- A loose ring round the pan of an analytical balance keeps side currents off it, such as those that enter when a door opens.
- Datum: the pan's axis, at the top of the metal floor plate that the ring stands on.
- The pan is 80 mm across, its top 13.2 mm up. Vessels up to 70 mm across are set on it by hand, and the ring must never touch it.
- Three pins stand 3.3 mm out of the plate. Their outermost points are 64.2 mm from the axis, and they locate the ring from inside.
- Room: front pane 71.3 mm from the axis, side doors 83 mm.
- Static charge must drain into the floor plate, which is earthed.
- It lifts out without tools and is wiped with water or 70% ethanol.
- Volume: 2,500 a year.

Charge has to leave this ring through its foot, so it must be metal. I take aluminium: at 2 mm of wall the ring weighs only 23 cm³ x 2.7 = 62 g and lifts out with two fingers. It is anodised against wear and cleaning, but anodising insulates, so the underside is masked and stays bare.

It is turned from tube. From solid bar, 94% of the metal would end as chips.

The 129 mm bore drops over the three pins with about 0.3 mm of play, so the ring sits centred and still comes off freely. That leaves 24.5 mm between bore and pan, enough for fingertips round a vessel. The outside, 133 mm, stays 4.8 mm behind the front pane.

At 28 mm high the ring ends 14.8 mm above the pan. A current along the floor then can't strike the pan's edge, yet a vessel needs little lifting to clear the rim. The rim's edges have 0.3 mm chamfers, for the hands.

CAD program (OpenSCAD, mm):

```openscad
// Draft ring.

$fn = 256;

ring_d = 133;
ring_h = 28;
ring_wall = 2;

r = ring_d / 2;
bore_r = r - ring_wall;
edge = 0.3;

module ring_profile() {
    polygon([
        [bore_r, 0],
        [r - edge, 0],
        [r, edge],
        [r, ring_h - edge],
        [r - edge, ring_h],
        [bore_r + edge, ring_h],
        [bore_r, ring_h - edge]
    ]);
}

rotate_extrude()
    ring_profile();
```
